Upright water tubes form the end wall of a boiler furnace. Where a burner fires through, the tubes nearest its centreline must step aside. This part is the lower length of such a tube, one on each side.

- Heights are from the lower header's axis. The header is 219 mm outside with a 16 mm wall and 89.1 mm holes.
- The tube starts 76 mm beside the burner's centreline. At 3,473 mm it meets its upper length on the same line.
- The burner's axis is at 2,173 mm. Its refractory ring is 660 mm in diameter.
- A straight tube of 88.9 mm stands 380 mm from the centreline. Another bowed tube passes it on the furnace side.
- A 6 mm casing plate lies on the outer backs of the wall's straight tubes. This tube passes out and back through its opening, which is 670 mm wide, 1,800 mm high and centred on the burner's axis.
- A steel plate stands 190 mm outside the wall's tube axes.
- Steam must keep rising. Design pressure is 47.5 bar at 262 °C.
- 24 a year.

The furnace side is taken, so this tube must pass the straight one on the outside. Beside the burner it stands 304 mm further from the centreline and 120 mm outward. That leaves 5.5 mm to the refractory ring, 31 mm to the straight tube, 25 mm to the casing plate between them and 26 mm to the steel plate. The ramps pass closer: 23 mm from the straight tube, and 3.7 mm from the upright edge of the casing plate's opening, which is the tightest gap.

Both shifts are made in one slanting plane, as a single offset of 327 mm. The tube stays flat, so one shape serves either side of the burner when it is turned about its upright axis.

It is P355 boiler tube, 88.9 × 5 mm, with four bends of 220 mm radius. The ramps lean 32° from upright, so steam never meets a level stretch. Bending thins the outer wall to about 5 × 220 / 264 = 4.2 mm, where pressure gives 4.75 × 83.9 / (2 × 4.2) = 47 MPa.

Both ends stay straight, for the header's hole and for the butt weld.

The model, in FreeCAD:

```python
"""Lower inner opening tube."""

import FreeCAD as App
import Part
from FreeCAD import Vector
from math import ceil, degrees, radians, sqrt, tan

BELT_Z = 4500
DRUM_Y, WATER_Z, STEAM_Z = 7450, 1250, 9400
CENTRES = STEAM_Z - WATER_Z
WALL_TUBE = (88.9, 5)
TUBE_R = WALL_TUBE[0] / 2
CROWN = 181  # from the back of the cladding to the tubes' crowns
WALL = CROWN + TUBE_R
SLOPE = 3  # of floor, roof and end headers
PITCH = 152
CHORD_GAP = 0.25
END_Y = [WALL + k * PITCH for k in range(1, 42)]
END_FIN_Y = [y + PITCH / 2 for y in END_Y]
END_TUBE_STOP = 80
BURNER_Y, BURNER_Z = END_FIN_Y[18], (3200, 5800)
OPENING_STRAIGHT, OPENING_RAMP, OPENING_STEP, OPENING_BEND = 300, 520, 120, 220


def bent_tube(size, points, radius, gap=CHORD_GAP):
    """points: the corners of its centre line. The bends are drawn as chords, at most gap inside their arcs."""
    (d, wall), points = size, [Vector(*spot) for spot in points]
    ways = [(b - a).normalize() for a, b in zip(points, points[1:])]
    places = [App.Placement(points[0], App.Rotation(Vector(0, 0, 1), ways[0]))]
    for corner, before, after in zip(points[1:], ways, ways[1:]):
        angle, axis, side = before.getAngle(after), before.cross(after).normalize(), places[-1].Rotation
        start, arm = corner - before * (radius * tan(angle / 2)), before.cross(axis) * radius
        count = ceil(angle / sqrt(8 * gap / (radius + d / 2)))
        for k in range(count + 1):
            turn = App.Rotation(axis, degrees(k * angle / count))
            places.append(App.Placement(start - arm + turn.multVec(arm), turn * side))
    places.append(App.Placement(points[-1], places[-1].Rotation))
    solids = []
    for r in (d / 2, d / 2 - wall):
        rings = [Part.Wire(Part.makeCircle(r)).transformed(place.toMatrix()) for place in places]
        solids.append(Part.makeLoft(rings, True, True))
    outside, bore = solids
    return outside.cut(bore)


def header_z(y):
    """The height of a lower end header's axis; the upper one runs parallel, a drum distance above."""
    return WATER_Z - (DRUM_Y - y) * tan(radians(SLOPE))


def opening_path(rank, z0, z1, burner_z):
    """A tube steps aside round a throat: rank 0, next to the burner's axis, outward; rank 1 into the furnace."""
    aside = sqrt(((2 - rank) * PITCH) ** 2 + OPENING_STEP ** 2)
    middle, ramp = burner_z - header_z(BURNER_Y), OPENING_STRAIGHT + OPENING_RAMP
    return [(0, 0, z0), (0, 0, middle - ramp), (aside, 0, middle - OPENING_STRAIGHT), (aside, 0, middle + OPENING_STRAIGHT), (0, 0, middle + ramp), (0, 0, z1)]


def opening_line(rank, level):
    ends = [END_TUBE_STOP, BELT_Z - header_z(BURNER_Y), CENTRES - END_TUBE_STOP]
    return opening_path(rank, *ends[level:level + 2], BURNER_Z[level])


rank = 0
level = 0

result = bent_tube(WALL_TUBE, opening_line(rank, level), OPENING_BEND)
Part.show(result)
```
